Inside a toy robot's back, a small flat motor must be held square to the wall behind which it turns a water rotor. Measured from the motor's axis, two posts with pilot holes for 2.3 mm screws stand 18 mm to each side, with their ends in one plane. The motor is 24.4 mm across, weighs 20 g and stalls at 2 mN m. Its face has a 6.2 mm nose, 1.2 mm high, and two M2 holes 8 mm above and below the axis. On the wall's side a magnet carrier 19.4 mm across turns 4.4 mm beyond the post ends. The same two screws also clamp a metal contact strip each, 5 mm wide and upright, on the motor's side. These strips must not swing round as the screws are driven. The place is dry, and 60,000 are wanted each year.

The forces are tiny, so the mount is a flat plate whose job is to hold positions. It is ABS, 2 mm thick: a 24.4 mm disc that backs the whole motor face, with an 8 mm wide arm to each post. A 6.4 mm hole centres the motor on its nose with 0.1 mm a side. Two M2 screws hold it, and their heads fit in the 4.4 mm under the magnet carrier. They should be locked by a dry nylon patch, since liquid thread lock cracks ABS.

A driven screw would turn a contact strip with it. One rib beside each strip, 7 mm long and 1 mm high, stands 0.1 mm from the strip's edge and stops that. The ribs lie between strip and motor, so they also keep the two apart.

The plate and ribs draw in one direction from a two-plate mould.

CAD program (CadQuery, mm):

```python
"""Motor mount."""

from math import radians, tan
import cadquery as cq

RIB = 1.1
FINE_DRAFT = 0.6  # on ribs, bosses and bores
CLEAR = 2.6
MOUNT = 2
MOUNT_SCREW_X = 18
CONTACT_WIDTH = 5
FLAT_MOTOR_D = 24.4
FLAT_MOTOR_HOLES = 16


def rib(x0, x1, y0, y1, tip, root):
    """A wall of this plan at its tip, thickening toward its root."""
    grow = 2 * abs(root - tip) * tan(radians(FINE_DRAFT))
    return (
        cq.Workplane("XY", origin=((x0 + x1) / 2, (y0 + y1) / 2, tip))
        .rect(x1 - x0, y1 - y0)
        .workplane(offset=root - tip)
        .rect(x1 - x0 + grow, y1 - y0 + grow)
        .loft(ruled=True, combine=False)
    )


mount = (
    cq.Workplane("XY")
    .slot2D(2 * MOUNT_SCREW_X + 8, 8)
    .extrude(-MOUNT)
    .union(cq.Workplane("XY").circle(FLAT_MOTOR_D / 2).extrude(-MOUNT))
    .faces(">Z")
    .workplane(origin=(0, 0, 0))
    .hole(2 * 3.2)
    .pushPoints([(-MOUNT_SCREW_X, 0), (MOUNT_SCREW_X, 0)])
    .hole(CLEAR)
    .pushPoints([(0, -FLAT_MOTOR_HOLES / 2), (0, FLAT_MOTOR_HOLES / 2)])
    .hole(2 * 1.1)
)
edge = MOUNT_SCREW_X - CONTACT_WIDTH / 2 - 0.1
contact_rib = rib(edge - RIB, edge, -3.5, 3.5, -MOUNT - 1, -1)  # the contacts lie against these
mount = mount.union(contact_rib).union(contact_rib.mirror("YZ"))

result = mount
```
